Each of a boat's two thrusters hangs on a bracket that is screwed to the stern from outside. The stern is only 2 mm of ASA, so something behind it must take the screws.

- Bracket: 4 mm thick, four M5 screws at the corners of a rectangle 24 mm wide and 18 mm high. Screws are stainless steel, 14 mm long under the head, and set in jointing compound.
- Going astern, the thruster pulls the bracket off the stern with up to 100 N.
- The screws are often under water. None may get into the hull.
- Inside, the stern is flat here. A floor lies 25 mm below the middle of the screw pattern.
- The inside cannot be reached once the deck is on, but the thruster must still come off.
- 600 a year.

Loose nuts are ruled out, since nobody can hold them later and each would be a leak. A solid block bonded behind the skin, with blind threads, solves both.

The screws reach 14 - 4 - 2 = 8 mm into it. Threads 9.3 mm deep in a 13 mm block leave 3.7 mm behind them. The lead of a bottoming tap takes up to 1.6 mm of that and the point of the 4.2 mm drill 1.3 mm, so 0.8 mm of closed metal stays. A common tap with a lead of three threads, 2.4 mm, would leave almost none and must not be used. The face is 42 x 35 mm. That gives 8.5 mm or more from each screw's centre to the edge, keeps the lower edge 7.5 mm above the floor, and leaves nearly 1,400 mm² to bond. Going astern, the screws draw the block against the skin, so the pull presses the bond together: 100 N over that is 0.07 MPa, easy for an elastic adhesive. The adhesive has to close round every hole, to keep out water that passes a screw's head, and to hold the block while the screws are out or being turned.

6061-T6 flat bar holds M5 threads well. The block is sawn to length, drilled and tapped in a jig, and anodised. Driving the screws rubs the anodising off the threads, where wet stainless steel would make the aluminium corrode and seize. So the jointing compound must keep the water out of them, and is renewed whenever the thruster has been off.

The model, in build123d:

```python
"""Transom block.

The origin is the middle of the screw pattern on the bonded face. x runs across the boat, y up the stern, and z out through the skin.
"""

from build123d import *

DOWN = (Align.CENTER, Align.CENTER, Align.MAX)
SIDES = (1, -1)
TRANSOM_SCREWS = (24, 18)
TRANSOM_BLOCK = (42, 35, 13)
TRANSOM_TAP = 9.3


def corners(size):
    return [(sx * size[0] / 2, sy * size[1] / 2) for sx in SIDES for sy in SIDES]


size = TRANSOM_BLOCK
holes = corners(TRANSOM_SCREWS)
d = 5
depth = TRANSOM_TAP

with BuildPart() as block:
    Box(*size, align=DOWN)
    with Locations(holes):
        Hole(d / 2, depth)

result = block.part
```
